- One of two arms that carry the 0.5 kg lid of a pool robot. Positions are from the hinge axis, with the lid shut.
- Lid seat: 36 mm above the axis, with a 2.9 mm screw 70 mm ahead and a 3.1 mm locating hole 51 mm ahead.
- Hinge foot: lugs 14.8 mm wide overall, on a 4 mm slotted spring pin. The foot's top face is 8 mm below the axis and runs to 21.5 mm behind it. On its middle line stand two screw heads, 7.6 mm across and 3.3 mm high, 3 mm and 17 mm behind the axis.
- Between seat and hinge the arm passes a notch in the tub's rear wall, 23 mm wide, open at the top, its floor 9 mm below the axis. From 28 mm above the axis up, it is 4 mm wider on its outer side. A baffle on the lid covers the notch from behind, from 24 mm above the axis up. The wall's inner face is about 7 mm ahead of the axis. With the lid shut, the notch should be closed.
- The filter stands in the tub under the arm. Its rear top edge is 44 mm ahead of the axis and 11 mm above it; from there its top runs forward almost level.
- Swing: 100°, then a firm stop. The lid should not flap freely.
- Wet, sunny, chlorinated. 40,000 a year.

The lid's seat is high and the hinge low behind a wall, so the arm is cranked. I make it a channel, 20 mm wide and open below, moulded in black, UV-stabilised acetal copolymer. A 3 mm web joins two cheeks that straddle the foot's lugs with about half a millimetre each side. Slides form the cheeks and the pin's hole. The cheeks' underside curves up over the filter's rear top edge and clears it by only 0.8 mm, which the filter's play and the moulding tolerances can use up. So the first mouldings must be tried with the filter in; if they touch, the cheeks are 12 mm deep there and can give up 1 mm.

That hole is 3.91 mm, so the spring pin rubs in it and damps the lid. Above the pin the arm has a heel, which swings over and lands on the foot's top face at 100° and takes the stop without another part.

A cross plate, 22 mm wide, stands on the arm where it passes the wall. It fills most of the 23 mm notch when the lid is down, with 0.6 mm to spare each side at the axis and, through the draft of both, 1.1 mm at 28 mm above it. The lid's baffle covers the wider part from there up. On the seat, one screw clamps the arm, and a 3 mm peg beside it stops it turning.

The model, in CadQuery:

```python
"""Hinge arm. Built as it lies with the lid shut, about x = 0.

The hinge axis, from which the brief measures, lies at y = 184, z = 222. y runs to the rear, z up.
"""

import math
import cadquery as cq

WALL = 3
DRAFT = 1
REAR_DECK_Z = 211
LID_MOST = 100
HINGE_Y = 184
HINGE_Z = 222
ARM_W = 20
ARM_SCREW_Y = 114
ARM_PEG_Y = 133
ARM_PAD_Z = 258
ARM_WALL = 2.5
HINGE_PIN = 4
SHUTTER_Y, SHUTTER_Z, SHUTTER_GAP, NOTCH_GAP = 176.4, (213.8, 259), 0.5, 1.5  # with the lid shut, a plate on each arm closes its notch in the tub
PIN_GRIP = 0.09  # the spring pin bears alike in arm and foot
SMALL = (2.9, 2.3, 3.3, 6.2)


def tan(degrees):
    return math.tan(math.radians(degrees))


def polar(r, degrees):
    return r * math.cos(math.radians(degrees)), r * math.sin(math.radians(degrees))


def across(points, x0=-ARM_W, x1=ARM_W):
    """A side view (y, z) drawn out along x."""
    return cq.Workplane("YZ", origin=(x0, 0, 0)).polyline(points).close().extrude(x1 - x0)


def pad(x0, x1, y0, y1, z0, z1, draft=DRAFT):
    """A rectangle at z0, which narrows by its draft toward z1."""
    less = abs(z1 - z0) * tan(draft)
    return (
        cq.Workplane("XY", origin=((x0 + x1) / 2, (y0 + y1) / 2, z0))
        .rect(x1 - x0, y1 - y0)
        .workplane(offset=z1 - z0)
        .rect(x1 - x0 - 2 * less, y1 - y0 - 2 * less)
        .loft(ruled=True)
    )


ARM_WEB = [(103, ARM_PAD_Z), (141, ARM_PAD_Z), (156, HINGE_Z + 5.5), (SHUTTER_Y + 1, HINGE_Z + 5.5)]
half, wide = ARM_W / 2 - ARM_WALL, ARM_W / 2 + NOTCH_GAP - SHUTTER_GAP


def arm_channel():
    """The hollow under the arm's web, between its cheeks."""
    under = HINGE_Z + 5.5 - WALL
    outline = [
        (100, ARM_PAD_Z - WALL),
        (141, ARM_PAD_Z - WALL),
        (154, under),
        (SHUTTER_Y + 1, under),
        (SHUTTER_Y + 1, 245),
        (200, 245),
        (200, 200),
        (100, 200),
    ]
    return pad(-half - 0.5, half + 0.5, 90, 210, 210, 267, 0.5).intersect(across(outline))


heel = [
    polar(math.hypot(u, v), math.degrees(math.atan2(v, u)) + LID_MOST)
    for u, v in (
        (16, REAR_DECK_Z + WALL - HINGE_Z + 3),
        (16, REAR_DECK_Z + WALL - HINGE_Z),
        (3, REAR_DECK_Z + WALL - HINGE_Z),
    )
]
heel = [(HINGE_Y + u, HINGE_Z + v) for u, v in heel]
side = [
    (104, 264.5),
    (141, 264.5),
    (156, HINGE_Z + 5.5),
    (HINGE_Y - 8, HINGE_Z + 5.5),
    *heel,
    (HINGE_Y + 4, HINGE_Z - 4),
    (HINGE_Y, HINGE_Z - 5.5),
    (150, HINGE_Z - 5.5),
    (145, HINGE_Z - 1),
]

arm = (
    cq.Workplane("YZ", origin=(-ARM_W / 2, 0, 0))
    .polyline(side)
    .spline([(139, 236), (127, 247), (104, 251)], includeCurrent=True)
    .close()
    .extrude(ARM_W)
    .cut(arm_channel())
    .cut(pad(-half, half, 106.5, 148, ARM_PAD_Z, 270, -DRAFT))
)

for z in SHUTTER_Z:
    arm = arm.union(pad(-wide, wide, SHUTTER_Y, SHUTTER_Y + ARM_WALL, HINGE_Z, z, 0.5))
rib = pad(-half - 1, half + 1, 150, 150 + ARM_WALL, 236, HINGE_Z - 5, 0.5)
arm = arm.union(rib.intersect(across([*ARM_WEB, (ARM_WEB[-1][0], 200), (100, 200)])))

boss = cq.Workplane("YZ", origin=(half + 1, 150, HINGE_Z)).circle(7 / 2).extrude(ARM_WALL - 0.4)
peg = cq.Workplane("XY", origin=(0, ARM_PEG_Y, ARM_PAD_Z)).circle(3 / 2).extrude(4)
arm = arm.union(boss).union(boss.mirror("YZ")).union(peg)

screw = cq.Workplane("XY", origin=(0, ARM_SCREW_Y, 250)).circle(SMALL[2] / 2).extrude(10)
pin = cq.Workplane("YZ", origin=(-ARM_W, HINGE_Y, HINGE_Z)).circle((HINGE_PIN - PIN_GRIP) / 2).extrude(2 * ARM_W)
arm = arm.cut(screw).cut(pin)  # the spring pin rubs in it and damps the lid

result = arm
```
